Driven by a piston rod, this pin turns a landing gear's pivot block through a 4.2 mm notch, then slides under a flat on the block to lock it. That flat lies 2.05 mm from the rod's axis. The block is 10 mm wide with a 3 mm gap in the middle for the rod. The pin is guided by 3 mm slots in two aluminium walls, 1.6 mm thick and 13.4 mm apart; nothing may stand out beyond them. The rod has a 2.45 mm shoulder, which seats 1.7 mm from the pin's axis, and an M2 stud 3.5 mm long. A skid presses the flat onto the pin with 284 N, square to the rod; the rod pushes with 50 N. It is greased and sees some dust. The need is 1,200 a year.

The pin slides on aluminium in both the slots and the block, so I make it of brass C360 rather than of the same metal.

The body is 4 mm across: 0.2 mm free in the notch and 0.05 mm under the locking flat, which keeps the leg's rock small. It is 13.2 mm long, so it floats 0.1 mm from each wall. Runners of 2.94 mm, 1.6 mm long, slide in the slots and end inside the outer faces.

In a skid each runner takes 142 N over about 1.2 mm of wall, or 40 MPa. The body bends between the slots and the block's two ears: 142 x 4.05 = 575 N mm, about 115 MPa at the middle. The rod's thread crosses there, but it runs along the neutral plane, where it costs only about a fifth of the strength.

A 3 mm spot face, 1.7 mm from the axis, gives the rod's shoulder a flat seat on the round bar.

The part in build123d (millimetres):

```python
"""Cross pin."""

from build123d import *

LEAD_IN = 0.3
M2 = 2
FRAME_GAP = 13.4
WALL = 1.6
SLOT_W = 3  # guide slot of the cross pin
CROSS_PIN_D, CROSS_PIN_L = 4, FRAME_GAP - 0.2
RUNNER_D, RUNNER_L = SLOT_W - 0.06, WALL  # ends of the cross pin
ROD_SEAT_D, ROD_SEAT_H = 3, 1.7  # spot face on the cross pin


def rims(part, diameter, *heights):
    """The round edges of that diameter at those heights."""
    circles = part.edges().filter_by(GeomType.CIRCLE)
    return [e for e in circles if abs(2 * e.radius - diameter) < 1e-6 and any(abs(e.arc_center.Z - z) < 1e-6 for z in heights)]


end = CROSS_PIN_L / 2 + RUNNER_L
with BuildPart() as pin:
    Cylinder(CROSS_PIN_D / 2, CROSS_PIN_L)
    Cylinder(RUNNER_D / 2, 2 * end)
    chamfer(rims(pin, RUNNER_D, -end, end), LEAD_IN)
    with Locations(Plane.YZ.offset(CROSS_PIN_D / 2)):
        CounterBoreHole(M2 / 2, ROD_SEAT_D / 2, CROSS_PIN_D / 2 - ROD_SEAT_H)

result = pin.part
```
